On a toy excavator's roof, this part lets a child swing and tilt the digging arm, which must stay where it is put. Datum: the part's underside on the swivel axis, 0.2 mm above the roof. The roof is 1.6 mm thick with a 4.8 mm hole, and has a groove 4 mm wide and 2.7 deep at 9.6 mm radius, its round ends centred 109° to each side of straight back; swing must end at ±90° from straight ahead. A 7 × 1.5 mm O-ring gives the friction. Tilt axis: 8.4 mm up, 9 mm ahead of the swivel. The arm's holder has a tongue 7.15 mm wide there, 10.4 mm round, with spigots to 9.1 mm that carry two more such O-rings, on a 2.5 mm pin. Level, its underside is 5.65 mm above the tilt axis; tilted 90°, a flat 5.5 mm from that axis must land. The arm's worst moment is 0.09 N m. Quantity: 60,000 a year.

Both motions are held by squeezed rubber, so the gaps set the sizes.

**Swivel.** A 26 mm disc spreads the arm's moment: 0.09 N m over a 13 mm radius is 7 N. The squeezed O-ring, in 70 Shore rubber, pushes the disc up with about 25 N more, and one washer-head screw in the 4.6 mm post can hold the 32 N. The post is 1.8 mm long, roof plus play, so the screw can't clamp the disc solid. The O-ring's groove is 1 mm deep; with the 0.2 mm gap the 1.5 mm cord is squeezed by a fifth. A lug behind the post, 3.6 mm wide and with its round ends centred 40° apart, runs in the roof's groove and ends the swing.

**Tilt.** Two 3 mm cheeks stand 9.4 mm apart, which leaves 1.1 mm for each ring. Ramps in their rims squeeze the rings as the tongue goes in. The holes are 2.46 mm, to grip the pin's knurl. Two posts carry the level holder, and a raised flat at 2.9 mm stops it at 90°.

The part is moulded in ABS, with one slide for the pin's holes.

The part in FreeCAD (millimetres):

```python
"""Turret, with its front toward -y."""

import math
import FreeCAD as App
import Part
from FreeCAD import Vector


def polar(centre, radius, degrees):
    return centre[0] + radius * math.cos(math.radians(degrees)), centre[1] + radius * math.sin(math.radians(degrees))


SIDES = (1, -1)
WALL = 1.6
DRAFT, RIB_DRAFT = 1, 0.6
PIN_FAST = 2.46
LEAD_IN = 0.4  # at the mouth of a pin's hole
TINY, SMALL, LARGE = 2, 2.3, 2.6  # self-tapping screws
PILOT = {TINY: 1.6, SMALL: 1.85, LARGE: 2.1}
POST = 4.6
FRICTION_RING = (7, 1.5)
TURRET_D = 26
TURRET_PLAY = 0.2
TURRET_GROOVE = 1
ROOT_STOP = 2.9
SWIVEL_STOP, STOP_W, STOP_ARC, STOP_DEEP = 9.6, 3.6, 20, 2.4  # the lug that ends the swivel: its radius, width, half angle and depth
ROOT_PIVOT = (-9, 8.4)
ROOT_EYE = 10.4
SADDLE_UNDER = 5.65
FORK = (4.7, 7.7)
RING_LEAD = 0.7  # the ramp on a fork's cheek that squeezes its O-ring on the way in


def outline(*points):
    """A closed, flat face."""
    return Part.Face(Part.makePolygon([*points, points[0]]))


def twin(shape):
    """This shape and its mirror image."""
    return [shape, shape.mirror(Vector(0, 0, 0), Vector(1, 0, 0))]


def drafted_disc(d, start, end, draft=DRAFT):
    """A round pad along z, narrowing from start to end."""
    height = end - start
    return Part.makeCone(d / 2, d / 2 - height * math.tan(math.radians(draft)), height, Vector(0, 0, start))


def drafted_rect(x0, x1, y0, y1, start, end, draft=DRAFT):
    """A rectangular pad along z, narrowing from start to end."""
    wires = []
    for z in (start, end):
        i = (z - start) * math.tan(math.radians(draft))
        corners = [Vector(x0 + i, y0 + i, z), Vector(x1 - i, y0 + i, z), Vector(x1 - i, y1 - i, z), Vector(x0 + i, y1 - i, z)]
        wires.append(Part.makePolygon([*corners, corners[0]]))
    return Part.makeLoft(wires, True, True)


def pin_hole(mouth, end, d, at):
    """A hole for a pin along x, with a lead-in at its mouth."""
    r, deep = d / 2, mouth - end
    section = [(0, -0.2), (r + LEAD_IN, -0.2), (r + LEAD_IN, 0), (r, LEAD_IN), (r, deep), (0, deep)]
    face = outline(*(Vector(mouth - v, at[0], at[1] + u) for u, v in section))
    return face.revolve(Vector(0, *at), Vector(1, 0, 0), 360)


def cheek_ramps(at, rim):
    """Ramps to cut into the rim of both cheeks of a fork, on its upper half."""
    ramps = []
    for s in SIDES:
        section = [(rim - RING_LEAD - 0.2, s * (FORK[0] - 0.3)), (rim + 0.3, s * (FORK[0] - 0.3)), (rim + 0.3, s * (FORK[0] + RING_LEAD + 0.2))]
        face = outline(*(Vector(v, at[0] + u, at[1]) for u, v in section))
        ramps.append(face.revolve(Vector(0, *at), Vector(1, 0, 0), 180))
    return ramps


def arc_slot(centre, radius, wide, half):
    """A slot along an arc, so many degrees to each side of +y."""
    def on(reach, a):
        return Vector(*polar(centre, reach, 90 + a), 0)

    inner, outer = radius - wide / 2, radius + wide / 2
    left = Vector(*polar(polar(centre, radius, 90 + half), wide / 2, 180 + half), 0)
    right = Vector(*polar(polar(centre, radius, 90 - half), wide / 2, -half), 0)
    arcs = [
        Part.Arc(on(outer, -half), on(outer, 0), on(outer, half)),
        Part.Arc(on(outer, half), left, on(inner, half)),
        Part.Arc(on(inner, half), on(inner, 0), on(inner, -half)),
        Part.Arc(on(inner, -half), right, on(outer, -half)),
    ]
    return Part.Face(Part.Wire([arc.toShape() for arc in arcs]))


(pivot_y, pivot_z), rim = ROOT_PIVOT, ROOT_EYE / 2

turret = drafted_disc(TURRET_D, 0, 2)
stop = drafted_rect(-FORK[0] - 1, FORK[0] + 1, -TURRET_D, 5, 2, ROOT_STOP)
stop = stop.common(drafted_disc(TURRET_D - 0.8, 2, ROOT_STOP))
turret = turret.multiFuse([stop, drafted_disc(5, ROOT_STOP, 4.8, draft=3)])

groove = Part.makeCylinder((FRICTION_RING[0] + 4.2) / 2, TURRET_GROOVE)
groove = groove.cut(Part.makeCylinder((FRICTION_RING[0] + 0.05) / 2, TURRET_GROOVE))
turret = turret.cut(groove)

post_end = -WALL - TURRET_PLAY
turret = turret.fuse(Part.makeCylinder(POST / 2, -post_end, Vector(0, 0, post_end)))
turret = turret.cut(drafted_disc(PILOT[SMALL] + 0.05, post_end, 3.8, draft=RIB_DRAFT))

lug = arc_slot((0, 0), SWIVEL_STOP, STOP_W, STOP_ARC).extrude(Vector(0, 0, -STOP_DEEP - TURRET_PLAY))
turret = turret.fuse(lug).removeSplitter()

# side view of the cheeks, drawn out right across the piece
reach = 15
side = [(pivot_y - rim - 0.1, 0), (-0.4, 0), polar(ROOT_PIVOT, rim - 0.1, 20), polar(ROOT_PIVOT, rim - 0.05, 178)]
cheek = outline(*(Vector(-reach, y, z) for y, z in side)).extrude(Vector(2 * reach, 0, 0))
eye = Part.makeCylinder(rim, 2 * reach, Vector(reach, pivot_y, pivot_z), Vector(-1, 0, 0))
cheek = cheek.fuse(eye).removeSplitter()
cheek = drafted_rect(FORK[0] - 0.1, FORK[1] + 0.1, -15, 0, 0, 15, draft=RIB_DRAFT).common(cheek)
turret = turret.multiFuse(twin(cheek)).removeSplitter()

for ramp in cheek_ramps(ROOT_PIVOT, rim):
    turret = turret.cut(ramp)

saddle = drafted_rect(5, 7.6, 3.4, 7.2, 2, pivot_z + SADDLE_UNDER, draft=RIB_DRAFT)  # the arm's holder lies on these when level
turret = turret.multiFuse(twin(saddle))
turret = turret.cut(pin_hole(FORK[1], -9, PIN_FAST, ROOT_PIVOT))

result = turret.removeSplitter()
Part.show(result)
```
